In an axial sprayer fan the air turns outward through a gap just ahead of the duct, and this ring forms the gap's rear edge. All radii are from the fan's axis. Behind it stands the duct, 280 mm outside radius with a 2 mm wall, and a spiral wire guard, 2.5 mm thick, whose last turn ends at 273.5 mm. In front it meets three 18 mm struts at 286 mm radius, one at the top and one 30 degrees to each side of the bottom, and a rolled baffle of 298 mm outside radius over the lowest 114 degrees. Through it the struts carry about 25 kg, centred 200 mm behind. Build 50 a year, for outdoor use.

Everything that meets this ring is welded to one of its two faces, so a flat ring is enough: 3 mm DC01, cut by laser, with no holes. Bare DC01 rusts outdoors, so the ring is painted after welding.

The outside radius is 305 mm, which leaves a 7 mm ledge beyond the baffle for its weld and covers the struts' ends completely. The bore is 544 mm, or 272 mm radius. That puts a 6 mm lip inside the duct's wall, on which the last 65 degrees of the guard's wire rest and are welded, while the air's way stays open.

The hanging weight makes 25 × 9.81 × 0.2 = 49 N m. Struts at top and bottom are over 500 mm apart, so this moment pulls or pushes each with less than 100 N.

CAD program (CadQuery, mm):

```python
"""Duct flange."""

import cadquery as cq

FLANGE_R = 305
FLANGE_T = 3
FLANGE_BORE = 544


def make_sleeve(outside, bore, length):
    """Washers, spacers and standoffs."""
    return cq.Workplane("XY").circle(outside / 2).circle(bore / 2).extrude(length)


result = make_sleeve(2 * FLANGE_R, FLANGE_BORE, FLANGE_T)
```
